On a robot's turret, an upright steel tube guides the cable bundle where it comes up through the swivel. The tube needs a foot. Datum: the swivel axis, on the turret's machined deck.
- Tube: 64 mm bore, 70 mm outside, 250 mm high, standing on the foot and concentric with the axis. The joint must be dust-tight.
- Deck: a 74 mm opening on the axis and four M8 threads at (±20, ±68).
- A motor flange begins at x = −55; two grease plugs, 14 mm across, stand at (75, ±60). All must stay removable.
- Load: only the bundle's weight and the twist of its cables.
- The foot is sealed to the deck with liquid sealant.
- Quantity: 800 a year.

The motor at x = −55 limits the foot in one direction only, so it is a long plate: 90 mm across and 164 mm the other way. It ends 10 mm short of the motor and 23 mm short of the grease plugs, so each can be taken out with the tower in place.

The central hole is 64 mm, the same as the tube's bore, so the cables meet no step. The tube's wall stands on the plate, with 10 mm left outside it at the narrowest place for a weld all round, which also makes the joint dust-tight.

S235 welds easily. At 6 mm the plate stays flat enough under the weld for the sealant to fill what remains, and the load is small. It is laser-cut with four 9 mm holes for the M8 screws. It is tumbled before welding, and painted together with the tube.

The part in OpenSCAD (millimetres):

```openscad
// Tower foot.

$fn = 96;

eps = 0.01;

clear_8 = 9;  // ISO 273, medium

deck_screws = [[20, 68], [-20, 68], [-20, -68], [20, -68]];
bracket_thick = 6;
tower_foot = [45, 82];
tower_bore = 64;
corner = 10;

module oblong(x, y, radius) {
    offset(r = radius)
        square([2 * (x - radius), 2 * (y - radius)], center = true);
}

module hole(d, thick) {
    translate([0, 0, -eps])
        cylinder(d = d, h = thick + 2 * eps);
}

difference() {
    linear_extrude(bracket_thick)
        oblong(tower_foot[0], tower_foot[1], corner);

    for (p = deck_screws)
        translate(p)
            hole(clear_8, bracket_thick);

    hole(tower_bore, bracket_thick, $fn = 192);
}
```
